- Covers an outdoor charging socket; opened by one finger, shut by a spring. Datum: socket axis, bezel face.
- Recess: 74 mm across, 5 deep, crossed by a 29.8 wide slot. The bezel ends 48 below the axis; a finger pocket starts 43 below.
- Hinge pin: 3 mm, 40.5 above, 5 behind. It crosses a bezel pocket 29.8 wide and 13.9 deep from the face, open at the top; the pocket's lower wall is 5.7 below the pin.
- Opens 100°, stopped by two bezel ledges at x = ±11.8, facing backward, 6.8 behind the face, 5.7 to 8.6 below the pin.
- Double torsion spring on the pin: 7 across, 17.6 long. Legs at x = ±8.4 give 57 N mm each when open; its 3.2 wide middle loop must reach the bezel.
- A rubber lip seal, 43 bore, is glued inside and meets the socket rim 4.8 behind.
- A 6 x 2 magnet faces another at (0, -37), 5 behind.
- Push: 30 N at the free edge when open.
- V-0; 20,000 a year.

The hinge decides this part: spring, stop and pin share a 10 mm knuckle. PC V0 is tough, as the stops need, and injection moulding forms it all in one piece, with slides for the pin hole.

The lid is a 72.6 mm disc, 3 mm thick, with a 28.4 mm tab that ends 47 mm below the axis. It overhangs the finger pocket by 4 mm, and a scallop marks where to lift.

Two heels, each 5 mm wide, swing under the bezel's ledges and lie flat there at 100°. The push gives 30 x 87.5 / 7 = 375 N on the pair. That is near their limit and needs a test.

The knuckle is hollowed to 7.2 mm for the spring. Tongues on the heels take its legs, and a 6 mm gap between them passes the loop. Pads of 0.45 mm at each end locate the flap sideways.

A 1 mm rib centres the seal. The magnet sits 0.4 mm from its partner, so the two never knock.

The part in build123d (millimetres):

```python
"""Flap."""

import math
from build123d import *

DRAFT = 0.6
SHUT_OFF = 4
FLAP_R = 36.3
TAB_W = 28.4
TAB_END = 47
FLAP_T = 3
FLAP_SEAT = 5
TAB_BLEND = 2.5
FLAP_EDGE, NECK_T = 1.2, 4.5
SCALLOP_L, SCALLOP_DEPTH, SCALLOP_R = 11, 3, 15
HINGE_Y = 40.5
KNUCKLE_R = 5
HINGE_D = 3
TONGUE_GAP, TONGUE_L, TONGUE_BLEND, SPRING_ROOM_R, SPRING_ROOM_W, OPEN_ANGLE = 6, 4.5, 0.6, 3.6, 18, 100
THRUST_PAD = 0.45
HEEL_W, HEEL_REACH, HEEL_ROOF, HEEL_BACK = 5, 8.2, 1.8, (5.6, -6.2)  # about the hinge's axis
MAGNET_AT, MAGNET_D, MAGNET_T, MAGNET_GAP = [(0, -37)], 6, 2, 0.4
LIP_BORE_R = 21.5
CENTRE = [(0, 0)]
ON_BASE = (Align.CENTER, Align.CENTER, Align.MIN)
ABOVE = (Align.CENTER, Align.MIN)
CUT = Mode.SUBTRACT


def slope(angle):
    return math.tan(math.radians(angle))


def up(z):
    return Plane.XY.offset(z)


def down(z):
    """Sketch plane that looks toward the back of the case (its x is mirrored)."""
    return Plane((0, 0, z), (-1, 0, 0), (0, 0, -1))


def cone(d, z0, z1, places=CENTRE, draft=DRAFT, mode=Mode.ADD):
    """Round bosses or holes, d across at z0 and narrowing toward z1 (widening, if the draft is negative)."""
    length = abs(z1 - z0)
    with Locations(*[Pos(x, y, z0) * Rot(0 if z1 > z0 else 180, 0, 0) for x, y in places]):
        if draft:
            Cone(d / 2, d / 2 - length * slope(draft), length, align=ON_BASE, mode=mode)
        else:
            Cylinder(d / 2, length, align=ON_BASE, mode=mode)


def rod(d, z0, z1, places=CENTRE, mode=Mode.ADD):
    cone(d, z0, z1, places, 0, mode)


def tab_roots(sketch):
    return [v for v in sketch.vertices() if FLAP_R / 2 < abs(v.Y) < HINGE_Y - 1]


def make_scallop():
    tilt = math.degrees(math.atan2(SCALLOP_DEPTH, SCALLOP_L))
    with BuildPart() as p, Locations(Pos(0, SCALLOP_L - TAB_END) * Rot(tilt, 0, 0) * Pos(0, 0, SCALLOP_R) * Rot(90, 0, 0)):
        Cylinder(SCALLOP_R, 30)
    return p.part


def make_heel_gap():
    """The room between the flap's heels, which widens toward their tips."""
    with BuildPart() as p:
        with BuildSketch(down(-KNUCKLE_R)), Locations((0, HINGE_Y)):
            Rectangle(TAB_W - 2 * HEEL_W, 4 * KNUCKLE_R)
        extrude(amount=2 * KNUCKLE_R, taper=-SHUT_OFF)
    return p.part


heel = [Vector(-reach, -HEEL_ROOF).rotate(Axis.Z, OPEN_ANGLE) for reach in (KNUCKLE_R + 0.2, HEEL_REACH)]
with BuildPart() as p:
    with BuildSketch() as face:
        Circle(FLAP_R)
        with Locations((0, -TAB_END)):
            Rectangle(TAB_W, TAB_END + HINGE_Y, align=ABOVE)
        fillet(face.vertices().group_by(Axis.Y)[0], 4)
    extrude(amount=-FLAP_T)
    chamfer([e for e in p.edges().group_by(Axis.Z)[0].filter_by(GeomType.CIRCLE) if e.radius > 10], FLAP_T - FLAP_EDGE)
    with BuildSketch() as blended:
        add(face.sketch)
        fillet(tab_roots(blended), TAB_BLEND)
    extrude(amount=-FLAP_EDGE)
    # Thick neck and knuckle with a thrust pad at each end, hollowed for the spring
    with BuildSketch(Plane.YZ), Locations((HINGE_Y, -KNUCKLE_R)):
        Circle(KNUCKLE_R)
        Polygon((0, KNUCKLE_R), (-12, KNUCKLE_R), (-12, KNUCKLE_R - FLAP_T), (-8.5, KNUCKLE_R - NECK_T), (0, KNUCKLE_R - NECK_T), align=None)
    extrude(amount=TAB_W / 2, both=True)
    with Locations(Pos(0, HINGE_Y, -KNUCKLE_R) * Rot(0, 90, 0)):
        Cylinder(HINGE_D, TAB_W + 2 * THRUST_PAD)
    with BuildSketch(Plane.YZ), Locations((HINGE_Y, -KNUCKLE_R)):
        Circle(SPRING_ROOM_R)
        Polygon((-5.1, KNUCKLE_R - FLAP_T), (-5.3, -6), (6, -6), (6, 0), (0, 0), (0, KNUCKLE_R - FLAP_T), align=None)
    room = extrude(amount=SPRING_ROOM_W / 2 + 1, both=True, mode=Mode.PRIVATE)
    with BuildSketch(up(-2 * KNUCKLE_R)), Locations((0, HINGE_Y)):
        Rectangle(SPRING_ROOM_W + 0.2, 14)
    add(room & extrude(amount=2 * KNUCKLE_R, taper=DRAFT, mode=Mode.PRIVATE), mode=CUT)
    # Heels, which swing under the bezel's floor and lie flat on it when the flap is open
    with BuildPart():
        with BuildSketch(Plane.YZ), Locations((HINGE_Y, -KNUCKLE_R)):
            Polygon((0, 0), (0, -KNUCKLE_R), *heel, HEEL_BACK, (KNUCKLE_R, 0), align=None)
        extrude(amount=TAB_W / 2, both=True)
        add(make_heel_gap(), mode=CUT)
        # A tongue on each heel takes a leg of the spring, whose loop passes between the two
        with BuildSketch(down(-KNUCKLE_R)), Locations((0, HINGE_Y)):
            Rectangle(TAB_W - HEEL_W, KNUCKLE_R, align=ABOVE)
            RectangleRounded(SPRING_ROOM_W + 0.2, 2 * SPRING_ROOM_R, TONGUE_BLEND, mode=CUT)
            Rectangle(TONGUE_GAP, KNUCKLE_R, align=ABOVE, mode=CUT)
        extrude(amount=TONGUE_L, taper=DRAFT)
    with Locations(Pos(0, HINGE_Y, -KNUCKLE_R) * Rot(0, 90, 0)):
        Cylinder(HINGE_D / 2 + 0.1, 2 * TAB_W, mode=CUT)
    # Rib that centres the lip seal
    cone(2 * LIP_BORE_R, -FLAP_T, -FLAP_T - 1)
    cone(2 * LIP_BORE_R - 2.6, -FLAP_T, -FLAP_T - 1, draft=-DRAFT, mode=CUT)
    # Pad that rests on the bezel, the seat of the catch's magnet, and the finger scallop
    with BuildSketch(Plane.YZ):
        Polygon((-TAB_END + 0.3, -FLAP_SEAT), (-40, -FLAP_SEAT), (-34, -FLAP_T), (-TAB_END, -FLAP_T), align=None)
    extrude(amount=10, both=True)
    cone(MAGNET_D + 3, -FLAP_EDGE, MAGNET_GAP - FLAP_SEAT, MAGNET_AT)
    rod(MAGNET_D + 0.1, -FLAP_SEAT, MAGNET_GAP + MAGNET_T - FLAP_SEAT, MAGNET_AT, CUT)
    add(make_scallop(), mode=CUT)

result = p.part
```
